Carries a tilting camera drum and its servo on the nose of a rescue drone, under a sealed clear hood. Datum: nose face z = 0, z ahead, x across, y up; the tilt axis lies along x at y 0, z 23. Sizes in mm.

- Nose: M3 nuts at (6, ±20), flanges 0.8 proud.
- Drum: radius 16, x -8 to 22, about 20 g with camera.
- Servo: case 8.6 (y) x 19 (z, from 14.5 behind the axis to 4.5 ahead), x -26.5 to -9.5. Its 1.2 thick lugs are at the outer end, with 2.2 tapping screws 7.2 ahead of the axis and 17.2 behind. Peak 0.1 N m.
- Bearing on the axis: 7 x 3, x 24.5 to 27.5, bonded.
- Leads: the camera's to a 12 hole at (7, 0); the servo's leaves its case at z 13 for a 7 hole at (-15, -10), with a 3-pin JST GH plug already on.
- Room: 61 x 53 at the foot.
- 500 a year.

Pockets, slots and bores come from three directions here, so a mould would need several side cores. At 500 a year, printing in PA12 powder is simpler, and the loads are tiny.

A foot 2 mm thick and 56 x 48 mm carries two uprights. The servo's is a block from x = -25.3 to -8.5, with a pocket 0.3 mm clear all round and a lightening slot on each side. The bearing's is a 5 mm cheek. Each stands 0.5 mm from the drum.

The servo's plug can't be threaded through afterwards. So it goes in first, back through the lightening slot and an 8 x 6 mm window in the foot, and the lead then slides in along a 4 mm slot with the servo. A larger window of 18 x 22 mm lets the camera's lead swing.

The bearing's seat is reamed to 7.03 mm, because a printed bore isn't true enough, and leaves room for adhesive. A shoulder behind it stops the outer ring. A seat printed at its reamed size would leave the reamer nothing to cut, so it is printed at 6.7 mm, with 0.33 mm of stock on the diameter. In the program, `printed` is the body for the printer and `result` the yoke once it is reamed.

The part in CadQuery (millimetres):

```python
"""Camera yoke."""

import cadquery as cq

CAMERA_WAY, SERVO_WAY = (7, 0), (-15, -10)  # where the leads pass the nose
NUT_FLANGE = 0.8
CLEAR = {2: 2.4, 3: 3.4, 4: 4.5}
PILOT = 1.75  # for 2.2 mm tapping screws
TILT_Z = 23
DRUM_R = 16
DRUM_FROM = -8
LENS_X = 6
YOKE_SIZE, YOKE_T, YOKE_SCREW_Y = (56, 48), 2, 20
YOKE_CHEEK = (22.5, 27.5)
SERVO_FROM = -26.5
SERVO_W = 8.6
SERVO_AHEAD = 4.5
SERVO_BEHIND = 14.5
SERVO_LUG = 1.2
SERVO_SCREWS = (7.2, -17.2)
SERVO_LEAD_Z, LEAD_SLOT, PLUG_WINDOW = 13, 4, (8, 6, 1)  # the servo's lead leaves its side; the window passes a JST GH plug with 3 pins
PIVOT_BEARING = (7, 3)
SEAT_PLAY, REAM_STOCK = 0.03, 0.33  # on the diameter: the seat is printed at 6.7 mm and reamed to 7.03 mm


def arch(radius, foot, x0, x1):
    """A block from x0 to x1 that is round about the tilt axis and stands on z = foot."""
    return (
        cq.Workplane("YZ", origin=(x0, 0, 0))
        .moveTo(-radius, foot)
        .lineTo(-radius, TILT_Z)
        .threePointArc((0, TILT_Z + radius), (radius, TILT_Z))
        .lineTo(radius, foot)
        .close()
        .extrude(x1 - x0)
    )


def led_in(d, floor, mouth, lead=0.4):
    """A bore along the tilt axis with a chamfer at its mouth."""
    return (
        cq.Workplane("XY", origin=(0, 0, TILT_Z))
        .polyline([(floor, 0), (floor, d / 2), (mouth - lead, d / 2), (mouth, d / 2 + lead), (mouth, 0)])
        .close()
        .revolve(360, (0, 0), (1, 0))
    )


def bore(d, x0, x1):
    """A plain bore along the tilt axis."""
    return cq.Workplane("YZ", origin=(x0, 0, TILT_Z)).circle(d / 2).extrude(x1 - x0)


top, left, right = NUT_FLANGE + YOKE_T, SERVO_FROM + SERVO_LUG, DRUM_FROM - 0.5
seat = YOKE_CHEEK[1] - PIVOT_BEARING[1]

yoke = (
    cq.Workplane("XY", origin=(0, 0, NUT_FLANGE))
    .rect(*YOKE_SIZE)
    .moveTo(*CAMERA_WAY)
    .rect(18, 22)
    .extrude(YOKE_T)
    .edges("|Z")
    .fillet(3)
    .faces(">Z")
    .workplane(origin=(0, 0, 0))
    .pushPoints([(LENS_X, YOKE_SCREW_Y), (LENS_X, -YOKE_SCREW_Y)])
    .hole(CLEAR[3])
    .union(arch(DRUM_R, top, left, right))
    .union(arch(DRUM_R, top, *YOKE_CHEEK))
)

# the servo's pocket and a lightening pocket on each side of it
pockets = (
    cq.Workplane("YZ", origin=(left, 0, 0))
    .moveTo(0, TILT_Z + (SERVO_AHEAD - SERVO_BEHIND) / 2)
    .rect(SERVO_W + 0.6, SERVO_AHEAD + SERVO_BEHIND + 0.6)
    .pushPoints([(-10, TILT_Z - 5), (10, TILT_Z - 5)])
    .slot2D(26, 7, 90)
    .extrude(right - left)
)
screws = (
    cq.Workplane("YZ", origin=(left, 0, 0))
    .pushPoints([(0, TILT_Z + z) for z in SERVO_SCREWS])
    .circle(PILOT / 2)
    .extrude(9.2)
)
# the lead slides in along this slot with the servo
lead_slot = (
    cq.Workplane("YZ", origin=(left, 0, 0))
    .moveTo(SERVO_WAY[1] / 2, SERVO_LEAD_Z)
    .rect(-SERVO_WAY[1], LEAD_SLOT)
    .extrude(SERVO_WAY[0] + PLUG_WINDOW[0] / 2 - left)
)
# its plug goes in first, back through the lightening pocket and the foot
plug_way = (
    cq.Workplane("XY")
    .moveTo(*SERVO_WAY)
    .rect(*PLUG_WINDOW[:2])
    .extrude(SERVO_LEAD_Z)
    .edges("|Z")
    .fillet(PLUG_WINDOW[2])
)
yoke = yoke.cut(pockets).cut(screws).cut(lead_slot).cut(plug_way)

# the file for the printer is made from this
printed = (
    yoke
    .cut(led_in(PIVOT_BEARING[0] + SEAT_PLAY - REAM_STOCK, seat, YOKE_CHEEK[1], 0.4 + REAM_STOCK / 2))
    .cut(bore(PIVOT_BEARING[0] - 1.2, YOKE_CHEEK[0], seat))
)
reamed = printed.cut(bore(PIVOT_BEARING[0] + SEAT_PLAY, seat, YOKE_CHEEK[1]))

result = reamed
```
